A magnet draws steel sheet against a gripper's face with 400 N, and this part must keep an upright sheet from sliding under 147 N dry or 74 N oiled. It fits round an aluminium boss 52 mm across that stands 8.5 mm out of a 70 mm square plate; measured back from the boss's face, a groove of 50.4 mm diameter runs from 6 to 8.5 mm. Each 0.1 mm that the sheet is held off costs roughly 20 N of pull, the fitter has to change the part on the robot without tools, and the press shop adds oil and 5 to 70 °C to a demand of 1,200 a year.

Grip along the face needs rubber under load, but every tenth of height costs pull. So the tread stands only 0.3 mm proud of the boss. A groove 4.5 mm deep in the back lets the tread give, until the boss itself takes the sheet.

NBR of 60 Shore A stands the oil. Compression moulding suits 1,200 a year with a simple tool, which parts at the back and the bead, clear of the tread.

Twenty pads, 0.8 mm high with 1.7 mm gaps, give oil somewhere to go, and a V groove 0.4 mm deep in each adds edges. The pads are rounded toward the boss.

The ring is held by its own stretch. Its bore is 51.2 mm on a 52 mm boss, and a bead of 49.6 mm snaps into the groove. The bead slopes on the side that goes on first and is square on the side that must hold. The outside is moulded 69 mm at most, for the plate behind to protect it, as the stretch on the boss adds about 0.6 mm. A foot moulded at 69.6 mm grows to 70.2 mm and stands 0.1 mm past the plate at the middle of each side; from 69 mm it grows to 69.6 mm and stays 0.2 mm inside. The tread's edge is moulded at 68.8 mm, which leaves the side a slight taper to come out of the tool.

CAD program (FreeCAD, mm):

```python
"""Friction ring. NBR, 60 Shore A; z = 0 is the contact face, and the tread stands a little proud of it."""

import math
import FreeCAD as App
import Part
from FreeCAD import Vector

BOSS_D = 52
BOSS_H = 8.5
CATCH_D = 50.4  # groove for the friction ring's bead
CATCH_W = 2.5
SIDE_PLAY = 0.1  # of the bead in its groove, along the axis
RING_D = 68.8  # a little under the foot, so the side leaves the mould
RING_FOOT_D = 69  # as moulded; the stretch on the boss adds 0.6, and the plate behind is 70 wide
RING_PROUD = 0.3
RING_STRETCH = 0.8  # its bore and bead are moulded so much under the boss
PADS = 20
PAD_GAP = 1.7
PAD_INNER = 26.6
PAD_R = 3
TREAD = 0.8
VEE_DEPTH = 0.4
VEE_AT = 30
VEE_W = 1.3
VEE_ANGLE = 32
VEE_R = 1.2
RING_HOLLOW = (57.5, 64, 4.5)  # groove in the back, which lets the tread give
BEAD_AT = BOSS_H - CATCH_W + SIDE_PLAY
AXIS = Vector(0, 0, 1)


def turned(points):
    """A solid of revolution about z through (radius, z) points."""
    outline = [Vector(r, 0, z) for r, z in points]
    return Part.Face(Part.makePolygon(outline + outline[:1])).revolve(Vector(), AXIS, 360)


def prism(points, z, height):
    """A straight prism on the (x, y) points, from z up or down by height."""
    outline = [Vector(x, y, z) for x, y in points]
    return Part.Face(Part.makePolygon(outline + outline[:1])).extrude(Vector(0, 0, height))


def tread_pad():
    """One pad on the +x axis, rounded toward the boss and crossed by a V groove; it hangs from z = 0."""
    half, reach = math.pi / PADS, RING_D / 2 + 1
    heel, toe = (x * math.tan(half) - PAD_GAP / 2 / math.cos(half) for x in (PAD_INNER, reach))
    rise, thick = toe * math.tan(math.radians(VEE_ANGLE)), VEE_W / math.cos(math.radians(VEE_ANGLE))
    vee = [(VEE_AT + rise, -toe), (VEE_AT, 0), (VEE_AT + rise, toe)]

    pad = prism([(PAD_INNER, -heel), (reach, -toe), (reach, toe), (PAD_INNER, heel)], 0, -TREAD)
    corners = [e for e in pad.Edges
               if abs(e.CenterOfMass.z + TREAD / 2) < 1e-6 and abs(e.CenterOfMass.x - PAD_INNER) < 1e-6]
    pad = pad.makeFillet(PAD_R, corners)
    # half a turn keeps the cylinder's seam off the pad
    rim = Part.makeCylinder(RING_D / 2, TREAD + 2, Vector(0, 0, -TREAD - 1)).rotated(Vector(), AXIS, 180)
    pad = pad.common(rim)

    groove = prism([(x + thick / 2, y) for x, y in vee] + [(x - thick / 2, y) for x, y in vee[::-1]],
                   -TREAD, VEE_DEPTH)
    groove = groove.makeFillet(VEE_R, [e for e in groove.Edges if abs(e.CenterOfMass.y) < 1e-6])
    return pad.cut(groove)


floor, inner, bead = TREAD - RING_PROUD, (BOSS_D - RING_STRETCH) / 2, (CATCH_D - RING_STRETCH) / 2
small, large, deep = RING_HOLLOW
pad = tread_pad().translated(Vector(0, 0, floor))
body = turned([(inner, floor), (RING_D / 2, floor), (RING_FOOT_D / 2, BOSS_H), (inner, BOSS_H), (bead, BEAD_AT + CATCH_W / 2), (bead, BEAD_AT), (inner, BEAD_AT)])

# the hollow has a fully round bottom
spring = BOSS_H - deep + (large - small) / 4
start, end = Vector(small / 2, 0, spring), Vector(large / 2, 0, spring)
bottom = Part.Arc(start, Vector((small + large) / 4, 0, BOSS_H - deep), end).toShape()
sides = Part.makePolygon([end, Vector(large / 2, 0, BOSS_H + 1), Vector(small / 2, 0, BOSS_H + 1), start])
hollow = Part.Face(Part.Wire([bottom] + sides.Edges)).revolve(Vector(), AXIS, 360)

pads = [pad.rotated(Vector(), AXIS, 360 * i / PADS) for i in range(PADS)]
result = body.cut(hollow).multiFuse(pads).removeSplitter()
Part.show(result)
```
